An air cylinder that tips a crate clamp hangs by its clevis from a mild steel lug. The lug is 15 mm thick, too thin to carry the pin's bush, so it needs a boss. All positions are from the pin's axis and the clevis's middle plane.
- Clevis: 28 mm between its cheeks, with its base 29 mm from the pin's axis.
- Bush to be held: 20 mm outside, 25 mm long, pressed in, for an 18 mm pin.
- The lug's hole will be cut to suit the boss.
- Load: up to 3.0 kN either way along the cylinder, at 6 bar.
- The cylinder swings about 6°.
- Indoor dust. 40 a year.

The boss is a plain ring, turned from S235 bar, because it is welded to a mild steel lug and lightly loaded: 3.0 kN on the 18 x 25 mm bush is 6.7 MPa.

It is 27.6 mm long, so it fills the clevis with 0.2 mm free at each side. That locates the cylinder sideways without washers, and it covers the whole 25 mm bush.

The outside is 34 mm. This leaves a 7 mm wall round the bush to weld against, and 12 mm to the clevis's base. The 20 mm bore is finished after welding, since the heat would shrink a finished seat and make it oval. All edges have a 0.6 mm lead-in.

The model, in CadQuery:

```python
"""Lug boss. The pin's axis is z; one end lies on z = 0, so the clevis's middle plane is at z = 13.8."""

import cadquery as cq

EDGE = 0.6  # lead-in on turned edges
LUG_BOSS_D = 34
CLEVIS_GAP = 28
CLEVIS_PIN_D = 18

outside = LUG_BOSS_D
bore = CLEVIS_PIN_D + 2
length = CLEVIS_GAP - 0.4

result = (
    cq.Workplane("XY")
    .circle(outside / 2)
    .circle(bore / 2)
    .extrude(length)
    .edges("%CIRCLE")
    .chamfer(EDGE)
)
```
